We need 3,000 housings a year to tie a robot's elbow drive to its forearm gearbox. The elbow axis runs along y through the origin, with x forward and z up. On it a reducer seats at y = -54 (36 mm pilot, sixteen M6 on 66 mm) and a 90 mm square motor at y = -32 (80 mm pilot, four M6 on 100 mm). The gearbox closes on x = 76 with nine M6 screws and an M8. A 60 mm pipe turns there in a 72 mm seal at y = 0, z = 200. Bearings of 22 mm sit at (y, z) = (-10.1, 117.4) and (26.2, 108), and a motor with a 30 mm pilot and four M4 on 58 mm seats at (56.9, 86.5), x = 62. Peak elbow torque is 610 N m. An M16 stop buffer stands at x = z = 58, and three M8 hold a feeder bracket loaded with 120 N.

The two interfaces stand at right angles, so the housing is an L: a 22 mm wall across the elbow axis and a 16 mm plate facing the gearbox. Left alone, the plate would hinge at the corner under 610 N m. A gusset above, up to z = 258, and a corbel below tie it to the wall along most of its height, with 6 mm radii where they meet the plate on the elbow motor's side. Over the gusset's top and down its outer side, at y = -55, the root on the plate is drawn sharp. So are the roots on the wall: the corbel's at x = 50 and z = 84, and the gusset's round its heel and along its inner side. A sharp inner corner can tear as the casting cools. All of these need the same 6 mm radius before the pattern is made.

It is sand-cast in A356-T6, which forms wall, gusset and corbel in one piece, and milled on both sides of the wall, on the plate's front and at the seats behind it. The reducer's screw heads sit inside the 80 mm motor pilot, so both units share one axis and one wall.

The small motor's screw pattern is turned by 15 degrees. Unturned, one M4 hole would lie 10.3 mm from a bearing's centre, inside its 11 mm radius; turned, it lies 16.6 mm away. Two reamed dowel holes place the gearbox.

The part in build123d (millimetres):

```python
"""Elbow housing."""

import math
from collections import namedtuple
from types import SimpleNamespace as Sizes
from build123d import *

ELBOW_RISE = 200
DRAFT, STOCK, LEAD_IN = 1.3, 2, 0.5  # flat sides of castings lean from a parting line by this draft
GRIP = 0.008
PITCH = {2: 0.4, 2.5: 0.45, 3: 0.5, 4: 0.7, 5: 0.8, 6: 1, 8: 1.25, 10: 1.5, 12: 1.75, 16: 2}
CLEAR = {2: 2.4, 2.5: 2.9, 3: 3.4, 4: 4.5, 5: 5.5, 6: 6.6, 8: 9, 10: 11, 16: 18}
BALL_BEARINGS = {"688": (8, 16, 5), "698": (8, 19, 6), "6800": (10, 19, 5), "6900": (10, 22, 6), "6201": (12, 32, 10), "6203": (17, 40, 12), "6804": (20, 32, 7), "6205": (25, 52, 15)}
RING_BEARINGS = {"7200B": (10, 30, 9), "6814": (70, 90, 10), "71816": (80, 100, 10), "RA6008": (60, 76, 8)}
BEARINGS = BALL_BEARINGS | RING_BEARINGS
O_DEPTH, O_WIDTH = 0.78, 1.35  # an O-ring's groove, in cords: squeezed 22 %, filled 75 %
MOTORS = {
    "Large": Sizes(square=130, nip=13, flat=130, plate=16, pilot=110, lip=4, circle=145, bolt=8, bore=108, case=122, shield=14, tie=5, tie_radius=62, tie_length=140,
                   shaft=22, reach=45, key=(6, 25, 28), front="6205", rear="6203", seal=(25, 40, 7), rotor_seat=30, brake_seat=22, rotor=62, stator=(24, 72),
                   brake=(92, 26), brake_screw=(4, 36, 20), draw_bolt=(8, 35, 18), seams=(40, 100), cap_screw=4, cap_radius=62, hump=(78, 46), socket=16, cord=2, shrink=0.16, watts=2000, amps=9, torque=(6.4, 19, 10), grams=(3900, 1150, 1000)),
    "Medium": Sizes(square=90, nip=7, flat=86, plate=12, pilot=80, lip=3, circle=100, bolt=6, bore=70, case=102, shield=11, tie=4, tie_radius=40.5, tie_length=115,
                    shaft=14, reach=32, key=(5, 16, 21), front="6203", rear="6201", seal=(17, 30, 6), rotor_seat=22, brake_seat=16, rotor=40, stator=(20, 56),
                    brake=(62, 21), brake_screw=(3, 26, 16), draw_bolt=(5, 30, 10), seams=(), cap_screw=3, cap_radius=40.5, hump=(62, 40), socket=16, cord=1.5, shrink=0.1, watts=750, amps=4.4, torque=(2.4, 7.1, 3.2), grams=(1200, 350, 380)),
    "Small": Sizes(square=50, nip=2.5, flat=50, plate=10, pilot=30, lip=2.5, circle=58, bolt=4, bore=40, case=87, shield=9, tie=2.5, tie_radius=23.2, tie_length=100,
                   shaft=8, reach=25, key=(2, 8, 19), front="6900", rear="698", seal=(10, 18, 4), rotor_seat=13, brake_seat=10.5, rotor=22, stator=(14, 50),
                   brake=(37, 17), brake_screw=(2.5, 14.5, 14), draw_bolt=None, seams=(), cap_screw=2, cap_radius=22.4, hump=(32, 18), socket=8, cord=1, shrink=0.06, watts=250, amps=1.6, torque=(0.55, 1.7, 0.6), grams=(330, 90, 120)),
}  # key: width, length, middle; stator: start, length; brake: diameter, length; brake screw: thread, radius, length; hump: across, high;
Gear = namedtuple("Gear", "module teeth thinned", defaults=(0.02,))
MOTOR_PINION, J4_IDLER, J4_PINION, J4_WHEEL = Gear(1, 17), Gear(1, 58), Gear(1.5, 17, 0.04), Gear(1.5, 94, 0.08)
BUFFER = Sizes(d=22, thread=16, stud=20, lengths={"Stop buffer": 22, "Long stop buffer": 34})
J3_STOP = Sizes(radius=82, angle=45, overrun=3, lug=(70, 91), lug_y=(-104, -72))
J3_DRIVE = Sizes(motor=-32, heads=-44, carrier_face=-54, flange=(-76, -95), hole=36, carrier=92, body=108, case=133, pilot=102, inner_circle=66, outer_circle=121, bolt=6, count=(16, 12), sleeve=25, o_ring=78, cranks=46)
ELBOW = Sizes(plate=(62, 76), crown=131, nose=184, floor=126, chamber=150, foot=(62, 92, 180), hole_radius=58.5, bearings=(146, 160), seal=(85, 100, 9),
              hub=(138, 80, 54), hub_circle=70, pipe=(60, 54), pipe_nose=8, pipe_seal=(60, 72, 7), shaft_angles=(263, -14.5, -35), screw_radius=83,
              planes=(78, 91, 106), guard_y=88, motor_turn=-15, gusset=(-55, -36, -8, 258), corbel=(50, 18, 84), root=6)
X, Y, Z = Vector(1, 0, 0), Vector(0, 1, 0), Vector(0, 0, 1)


def polar(radius, angle):
    return radius * math.cos(math.radians(angle)), radius * math.sin(math.radians(angle))


def evenly(count, first=0):
    return [first + 360 * k / count for k in range(count)]


def on(axis, level, points):
    """Points (u, v) on a plane across that axis: (y, z) for X, (x, z) for Y, (x, y) for Z."""
    u, v = (Y, Z) if axis.X else (X, Z) if axis.Y else (X, Y)
    return [axis * level + u * p[0] + v * p[1] for p in points]


def circle(radius, angles, centre=(0, 0)):
    return [(centre[0] + u, centre[1] + v) for u, v in (polar(radius, a) for a in angles)]


def rectangle(u0, u1, v0, v1, r=0):
    return [(u0, v0, r), (u1, v0, r), (u1, v1, r), (u0, v1, r)]


def radii(points):
    return [p[2] if len(p) > 2 else 0 for p in points]


def inset(points, by):
    """The outline moved inward; corner radii follow."""
    flat = [Vector(p[0], p[1]) for p in points]
    turn = math.copysign(1, sum(a.cross(b).Z for a, b in zip(flat, flat[1:] + flat[:1])))
    out = []
    for k, (p, r) in enumerate(zip(flat, radii(points))):
        a, b = (p - flat[k - 1]).normalized(), (flat[(k + 1) % len(flat)] - p).normalized()
        q = p + Z.cross(a + b) * (turn * by / (1 + a.dot(b)))
        out.append((q.X, q.Y, r and max(r - by * math.copysign(1, turn * a.cross(b).Z), 0.6)))
    return out


def rounded(corners, rs):
    """A closed wire through the corners, each rounded to its radius."""
    arcs = []
    for k, (p, r) in enumerate(zip(corners, rs)):
        a, b = (corners[k - 1] - p).normalized(), (corners[(k + 1) % len(corners)] - p).normalized()
        half = math.radians(a.get_angle(b)) / 2
        arcs.append((p + a * (r / math.tan(half)), p + (a + b).normalized() * (r / math.sin(half) - r), p + b * (r / math.tan(half))) if r else (p, None, p))
    edges = []
    for (start, mid, end), following in zip(arcs, arcs[1:] + arcs[:1]):
        edges += [Edge.make_three_point_arc(start, mid, end)] if mid else []
        edges += [Edge.make_line(end, following[0])] if (end - following[0]).length > 1e-6 else []
    return Wire(edges)


def outline(axis, level, points):
    return rounded(on(axis, level, points), radii(points))


def lofted(axis, sections):
    """A faceted body through sections (level, outline)."""
    return Solid.make_loft([outline(axis, level, points) for level, points in sections], ruled=True)


def prism(axis, points, start, end):
    return Solid.extrude(Face(outline(axis, start, points)), axis * (end - start))


def drafted(axis, points, start, end, parting, edges=(0, 0), draft=DRAFT):
    """An outline drawn both ways from the parting, with draft; edges: radii round its two ends."""
    slope = math.tan(math.radians(draft))
    levels = sorted({start, end, min(max(parting, start), end)})
    body = lofted(axis, [(level, inset(points, abs(level - parting) * slope)) for level in levels])
    for level, r in zip((start, end), edges):
        if r:
            body = body.fillet(r, [e for e in body.edges() if all(abs((e @ t).dot(axis) - level) < 1e-4 for t in (0, 0.5))])
    return body


def frame(origin, way, across=None):
    """A place whose z points along way."""
    return Plane(origin, across or (Y if abs(way.X) > 0.9 else X - way * way.X), way).location


def half_section(points):
    return Face(outline(Y, 0, points))


def spun(points):
    return Solid.revolve(half_section(points), 360, Axis.Z)


def centres(a, b):
    return a.module * (a.teeth + b.teeth) / 2


Cut = namedtuple("Cut", "kind name way spots d depth above inner pitch", defaults=(0, 0, 0))
HOLES = ("drill", "tap", "ream")


def drilled(name, way, spots, d, depth, above=0):
    return Cut("drill", name, way, spots, d, depth, above)


def tapped(name, way, spots, thread, depth, above=0, pitch=None):
    return Cut("tap", name, way, spots, thread, depth, above, pitch=pitch or PITCH[thread])


def plug_hole(name, way, spots, thread, depth):
    """For a screw plug DIN 906."""
    return tapped(name, way, spots, thread, depth, pitch=1)


def zero_mark(way, spots):
    """One of a pair; the other is on the neighbouring link. At the axis's zero they stand side by side. They give the motor's turn; its encoder gives the rest."""
    return drilled("zero mark", way, spots, 3, 0.5, 1.5)


def reamed(name, way, spots, d, depth):
    return Cut("ream", name, way, spots, d, depth)


def pocket(name, way, spots, d, depth, above=0, cored=0):
    return Cut("pocket", name, way, spots, d, depth, above, cored)


def seat(name, way, spots, d, depth, cored=0):
    """A finished bore with a lead-in."""
    return Cut("seat", name, way, spots, d, depth, 0, cored)


def faced(name, way, corners, above=STOCK + 1, cutter=20):
    """A flat inside the corners, as a cutter of that size leaves it."""
    return Cut("face", name, way, corners, cutter, 0, above)


def tap_drill_depth(cut):
    return cut.depth + 2.5 * cut.pitch


def cut_section(cut):
    r, top, point = cut.d / 2, cut.above + 0.01, math.tan(math.radians(20))
    if cut.kind == "tap":
        core, deep = round(cut.d - cut.pitch, 1) / 2, tap_drill_depth(cut)
        return [(0, top), (r, top), (r, -cut.depth), (core, -cut.depth), (core, -deep), (0, -deep - core * point)]
    if cut.kind == "drill":
        return [(0, top), (r, top), (r, -cut.depth), (0, -cut.depth - r * point)]
    if cut.kind == "ream":
        return [(0, top), (r, top), (r, -cut.depth), (r - 0.1, -cut.depth), (r - 0.1, -cut.depth - 1), (0, -cut.depth - 1 - r * point)]
    if cut.kind == "seat":
        return [(0, top), (r + LEAD_IN + top, top), (r, -LEAD_IN), (r, -cut.depth), (0, -cut.depth)]
    if cut.kind == "spigot":
        return [(r - LEAD_IN - 0.01, 0.01), *([(r - LEAD_IN - 0.01, top)] if cut.above else []), (cut.inner / 2, top), (cut.inner / 2, -cut.depth), (r, -cut.depth), (r, -LEAD_IN)]
    return [(0, top), (r, top), (r, -cut.depth), (0, -cut.depth)]


def machine(cuts):
    """Takes the features off the piece that is being built."""
    flats = [Solid.extrude(Face(rounded(cut.spots, [cut.d / 2] * len(cut.spots))), cut.way * cut.above) for cut in cuts if cut.kind == "face"]
    rounds = [(cut, spun(cut_section(cut))) for cut in cuts if cut.kind != "face"]
    for tools in (*flats, *([tool.moved(frame(spot, cut.way)) for cut, tool in rounds if (cut.kind in HOLES) == holes for spot in cut.spots] for holes in (False, True))):
        if tools:
            add(tools, mode=Mode.SUBTRACT)


LARGE, MEDIUM, SMALL = MOTORS.values()
J4_AXIS = (0, ELBOW_RISE)
J4_LAST_SHAFT = circle(centres(J4_PINION, J4_WHEEL), ELBOW.shaft_angles[:1], J4_AXIS)[0]
J4_FIRST_SHAFT = circle(centres(MOTOR_PINION, J4_IDLER), ELBOW.shaft_angles[1:2], J4_LAST_SHAFT)[0]
J4_MOTOR = circle(centres(MOTOR_PINION, J4_IDLER), ELBOW.shaft_angles[2:], J4_FIRST_SHAFT)[0]


def from_upright(radius, angles, centre=(0, 0)):
    return circle(radius, [90 - a for a in angles], centre)


def buffer_holes(way, spots, depth=BUFFER.stud + 3):
    return tapped("stop buffer", way, spots, BUFFER.thread, depth)


def grease_port(way, spot, depth):
    return [pocket("grease plug seat", way, [spot], 12, 0, 6), plug_hole("grease plug", way, [spot], 8, 10), drilled("grease way", way, [spot], 6, depth)]


def motor_bolts(motor, centre=(0, 0), turn=0):
    return circle(motor.circle / 2, evenly(4, 45 + turn), centre)


def inner_bolts(drive, centre=(0, 0)):
    return circle(drive.inner_circle / 2, evenly(drive.count[0], 180 / drive.count[0]), centre)


def square(half, centre=(0, 0), r=0):
    return rectangle(centre[0] - half, centre[0] + half, centre[1] - half, centre[1] + half, r)


def o_ring_recess(way, spots, pilot, cord):
    """At the mouth of a bore; the ring sits round the pilot that goes into it."""
    return pocket("O-ring recess", way, spots, round(pilot + 2 * O_WIDTH * cord, 1), round(O_DEPTH * cord, 2), cored=pilot - 2)


def motor_wall_cuts(drive, motor, centre, sunk, corners=None):
    """The motor's side of a wall that carries a reducer."""
    return [
        faced("motor seat", Y, on(Y, drive.motor, corners or square(motor.square / 2 + 2, centre)), sunk),
        seat("motor pilot", Y, on(Y, drive.motor, [centre]), motor.pilot, drive.motor - drive.heads),
        o_ring_recess(Y, on(Y, drive.motor, [centre]), motor.pilot, motor.cord),
    ]


def crown(top, side, flat, shoulder, r):
    """The eight-sided gear case, seen along J4."""
    half = [(side, shoulder), (flat, top), (-flat, top), (-side, shoulder)]
    return [(u, ELBOW_RISE + v, r) for u, v in half + [(u, -v) for u, v in half[::-1]]]


ELBOW_CROWN = crown(88, 87, 37, 33, 7)
ELBOW_NECK = [(-56, 170, 3), (-56, ELBOW.foot[0] + 2, 8), (ELBOW.guard_y - 4, ELBOW.foot[0] + 2, 8), (ELBOW.guard_y - 4, 112, 8), (68, 136, 14), (68, 170, 3)]
J4_MOTOR_PAD = [(*p, 6) for p in circle(SMALL.circle / 2 + 10, evenly(4, 45 + ELBOW.motor_turn), J4_MOTOR)]
GEAR_CASE_SCREWS = [*circle(ELBOW.screw_radius, (21, 67, 113, 159, 201, 339), J4_AXIS), (72, 119), (-20, 73), (5, 73)]
WALL_SCREW = Vector(126, -44, 76)  # from the gear case's foot straight into the J3 wall
GEAR_CASE_DOWELS = [(-48, 98), (48, 66)]
GEAR_CASE_FIXTURE_HOLES = [(WALL_SCREW.Y, WALL_SCREW.Z), (78, 70)]  # the gear case is held on the mill through these two; here only the first is cut, as the wall screw's thread
BRACKET_SCREWS = [(-28, 86), (7, 73), (44, 88)]  # the first lies under the shelf, and takes its load straight into the wall
TIE_MOUNT, J3_PLUG = Vector(20, J3_DRIVE.motor, 68), Vector(-62, -40, 14)
J4_SHAFTS = [J4_FIRST_SHAFT, J4_LAST_SHAFT]
J3_BUFFER = from_upright(J3_STOP.radius, [J3_STOP.angle])


def elbow_body():
    """The J3 wall carries the gear case's plate along most of its height, by a gusset above and a corbel below."""
    back, front = ELBOW.plate[0] - STOCK, ELBOW.plate[1] + STOCK
    (outer, inner, heel, top), (corbel_back, tip, corbel_top) = ELBOW.gusset, ELBOW.corbel
    wall = [(front - 4, -67), (front - 4, 114), (-34, 106, 20), (-63, 30, 60), (-63, -62, 58)]
    gusset = [(front - 4, 100), (front - 4, top), (back - 4, top - 1, 8), (heel, 122, 20), (heel - 2, 100)]
    corbel = [(-40, -62), (-24, -62, 4), (tip, ELBOW.foot[0], 10), (tip, corbel_top, 6), (-40, corbel_top)]
    with BuildPart() as elbow:
        add(drafted(X, inset(ELBOW_CROWN, 0.5), back, front, front - 4, (2, 0)))
        add(drafted(X, inset(ELBOW_NECK, -0.5), back, front, front - 4))
        add(drafted(X, J4_MOTOR_PAD, back, front, front - 4))
        add(prism(Y, gusset, -70, -20) & drafted(X, rectangle(outer, inner, 90, top + 20), -30, front - 4, front - 4))
        add(drafted(X, corbel, corbel_back, front - 4, front - 4, (3, 0)))
        add(prism(Y, wall, -70, -20) & drafted(X, rectangle(J3_DRIVE.carrier_face - 5, J3_DRIVE.motor + 5, -90, 130), -80, front - 4, front - 4))
        on_back = [edge for edge in elbow.edges().filter_by_position(Axis.X, back - 0.01, back + 0.01) if edge.bounding_box().size.X < 0.02]
        fillet([edge for edge in on_back if inner - 1 < (edge @ 0.5).Y < tip + 1 and ELBOW.foot[0] + 1 < (edge @ 0.5).Z < top - 2], ELBOW.root)
    return elbow.part


ELBOW_CUTS = [  # seats and holes
    faced("gear case face", X, on(X, ELBOW.plate[1], rectangle(-118, 120, 25, 320)), cutter=50),
    seat("shaft bearings", X, on(X, ELBOW.plate[1], J4_SHAFTS), BEARINGS["6900"][1] - GRIP, 7),
    pocket("bearing reliefs", X, on(X, ELBOW.plate[1] - 7, J4_SHAFTS), 16, 1.5),
    seat("J4 motor pilot", X, on(X, ELBOW.plate[1], [J4_MOTOR]), SMALL.pilot, 17),
    seat("pipe seal", X, on(X, ELBOW.plate[1], [J4_AXIS]), ELBOW.pipe_seal[1], 9),
    pocket("pipe way", X, on(X, ELBOW.plate[1] - 9, [J4_AXIS]), ELBOW.pipe[0] + 3, 8),
    reamed("dowels", X, on(X, ELBOW.plate[1], GEAR_CASE_DOWELS), 5, 8),
    drilled("gear case screws", X, on(X, ELBOW.plate[1], GEAR_CASE_SCREWS), CLEAR[6], 17),
    tapped("wall screw", X, on(X, ELBOW.plate[1], GEAR_CASE_FIXTURE_HOLES[:1]), 8, 23),
    pocket("J4 motor seat", -X, on(X, ELBOW.plate[0], [J4_MOTOR]), SMALL.circle + 14, 0, STOCK + 1, SMALL.pilot - 2),
    pocket("screw seats", -X, on(X, ELBOW.plate[0], GEAR_CASE_SCREWS), 13, 0, ELBOW.plate[0] - ELBOW.corbel[0] + 1),
    tapped("J4 motor screws", -X, on(X, ELBOW.plate[0], motor_bolts(SMALL, J4_MOTOR, ELBOW.motor_turn)), 4, 8),
    zero_mark(-X, [Vector(-63, -44, 0)]),
    *grease_port(-X, J3_PLUG, 25),
    o_ring_recess(-X, on(X, ELBOW.plate[0], [J4_MOTOR]), SMALL.pilot, SMALL.cord),
    faced("carrier face", -Y, on(Y, J3_DRIVE.carrier_face, rectangle(-80, 56, -82, 125)), 6),
    seat("carrier pilot", -Y, on(Y, J3_DRIVE.carrier_face, [(0, 0)]), J3_DRIVE.hole, 11),
    drilled("carrier bolts", -Y, on(Y, J3_DRIVE.carrier_face, inner_bolts(J3_DRIVE)), CLEAR[6], 11),
    tapped("J3 motor screws", -Y, on(Y, J3_DRIVE.carrier_face, motor_bolts(MEDIUM)), 6, 22),
    pocket("buffer seat", -Y, on(Y, J3_DRIVE.carrier_face, J3_BUFFER), BUFFER.d + 2, 0, 6),
    buffer_holes(-Y, on(Y, J3_DRIVE.carrier_face, J3_BUFFER)),
    tapped("feeder bracket", -Y, on(Y, J3_DRIVE.carrier_face, BRACKET_SCREWS), 8, 16),
    *motor_wall_cuts(J3_DRIVE, MEDIUM, (0, 0), 6, rectangle(-80, MEDIUM.square / 2 + 2, -82, 125)),
    tapped("tie mount", Y, [TIE_MOUNT], 4, 8),
]

with BuildPart() as elbow:
    add(elbow_body())
    machine(ELBOW_CUTS)

result = elbow.part
```
